A 16 g camera hangs between two metal cheeks, and this part sits in the left cheek's window, keeps vibration from the picture and holds the tilt that the pilot sets, from 15 to 35 degrees up. The lower camera screw's axis is the datum and the pivot; the upper screw is 16 mm from it. Both are M2 with 3.8 mm heads. The cheek is 4 mm thick and starts 1.5 mm from the camera's side. Its window runs from 1.7 mm below the datum to 17.8 mm above and is open at the back. Its front edge leans back, from 13.2 mm ahead of the datum at the bottom to 5.8 mm ahead at the top. It has two notches, 1.7 mm deep, with square rear ends: one in the floor, from 3.6 mm ahead to 3 mm behind the datum, and one in the roof, from 3 to 9.7 mm behind. Loads reach 10 g outdoors. Make 3,000 a year.

Friction and damping both come from squeezed rubber, so I mould it in silicone, which keeps its softness in cold and sun.

A flange 1.7 mm thick lies in the 1.5 mm gap between camera and cheek, and a plug sits in the window, 0.2 mm oversize where it meets the metal. It is always under slight pressure and cannot rattle. The open back would let it roll out, so the plug has a key in each notch, and their square rear ends hold it.

The pivot is a 2.1 mm hole. The upper screw runs in an arc slot of 16 mm radius, whose ends stop the camera at 12 and 40 degrees, a little past the range asked for. Both screw heads sit in recesses on 2.4 mm of silicone. Tightening them compresses that layer and locks the angle.

An opening above the pivot, ahead of the slot, takes out weight and softens the plug.

The part in OpenSCAD (millimetres):

```openscad
// Left damper. It lies flat, its face toward the camera at z = 0; x runs to the craft's rear and y to its top.
// The pivot, which is the datum, is at x = -70.2, y = 8.4.

$fn = 96;
eps = 0.01;

M2 = 2;
CHEEK_Y = 13.5;
CHEEK_T = 4;
CHEEK_WINDOW = [[-63.3, 6.7, 0.5], [-67.2, 6.7, 0.4], [-67.2, 5], [-73.8, 5], [-75.5, 7.6], [-83.4, 8.2], [-76, 26.2], [-69.5, 26.2], [-67.2, 27.9], [-60.5, 27.9],
                [-60.5, 26.2, 0.4], [-54.6, 26.2, 0.5]];
DAMPER_FLANGE = [[-76.8, 27.4], [-68, 29.2], [-55.6, 29.2], [-55.6, 26.1], [-56.4, 19.5], [-60.1, 16.4], [-63.6, 10.5], [-63.6, 3.7], [-75.6, 3.7], [-75.6, 7.8],
                 [-80, 11.2], [-81.8, 14.6]];  // behind the cheek
DAMPER_RELIEF = [[-77.4, 25.3], [-70.2, 25.3], [-68.4, 27], [-77.4, 27]];
DAMPER_FIT = 0.2;                           // plug and flange are so much larger than their room
DAMPER_EYE = [[-77.3, 22.5, 2.5], [-70.5, 22.8, 3], [-67, 18.3, 2], [-72, 15, 3], [-73.5, 11.8, 1.5], [-77.5, 13.3, 1.5]];
DAMPER_FACE = 15;
DAMPER_SEAT = 12.4;
PIVOT_X = -70.2;
PIVOT_Z = 8.4;
CAMERA_PITCH = 16;
TILT_LOW = 12;
TILT_HIGH = 40;
CAMERA_W = 20;

seat = DAMPER_SEAT - CAMERA_W / 2;
face = DAMPER_FACE - CAMERA_W / 2;

function polar(r, a) = r * [cos(a), sin(a)];

function arc(centre, r, start, turn) =
    let (n = max(2, ceil(abs(turn) / 360 * $fn)))
    [for (i = [0:n]) centre + polar(r, start + turn * i / n)];

// The points of one corner, rounded as far as its sides allow.
function corner(before, here, after, radius) =
    let (
        p = [here[0], here[1]],
        a = [before[0], before[1]] - p,
        b = [after[0], after[1]] - p,
        half = atan2(abs(cross(a, b)), a * b) / 2,
        r = len(here) > 2 ? here[2] : radius,
        run = min(r / tan(half), 0.48 * norm(a), 0.48 * norm(b))
    )
    run < 0.02 ? [p] :
    let (
        u = a / norm(a),
        v = b / norm(b),
        centre = p + (u + v) / norm(u + v) * run / cos(half),
        from = p + u * run - centre
    )
    arc(centre, run * tan(half), atan2(from[1], from[0]), -sign(cross(a, b)) * (180 - 2 * half));

// A face through the points. Each corner is rounded by its own radius, or else by the given one.
module shape(points, radius = 0) {
    n = len(points);
    polygon([for (i = [0:n - 1])
        each corner(points[(i + n - 1) % n], points[i], points[(i + 1) % n], radius)]);
}

// A slot with round ends along an arc about the origin.
module slot_arc(r, low, high, across) {
    w = across / 2;
    polygon(concat(
        arc([0, 0], r + w, low, high - low),
        arc(polar(r, high), w, high, 180),
        arc([0, 0], r - w, high, low - high),
        arc(polar(r, low), w, low + 180, 180)
    ));
}

module screw_room(across, pivot) {
    translate([PIVOT_X, PIVOT_Z]) {
        slot_arc(CAMERA_PITCH, 90 - TILT_HIGH, 90 - TILT_LOW, across);
        circle(d = pivot);
    }
}

difference() {
    union() {
        linear_extrude(CHEEK_Y - CHEEK_T / 2 - CAMERA_W / 2 + DAMPER_FIT)
            shape(DAMPER_FLANGE, 1);
        linear_extrude(face)
            intersection() {
                offset(delta = DAMPER_FIT)
                    shape(concat(CHEEK_WINDOW, [[CHEEK_WINDOW[len(CHEEK_WINDOW) - 1][0], CHEEK_WINDOW[0][1]]]), 1.1);
                shape(DAMPER_FLANGE, 1);
            }
    }
    translate([0, 0, face - 1])
        linear_extrude(1 + eps)
            shape(DAMPER_RELIEF);
    translate([0, 0, -eps])
        linear_extrude(face + 2 * eps)
            shape(DAMPER_EYE);
    translate([0, 0, -eps])
        linear_extrude(face + 2 * eps)
            screw_room(M2 + 0.1, M2 + 0.1);
    translate([0, 0, seat])
        linear_extrude(face)
            screw_room(4.8, 5.2);
}
```
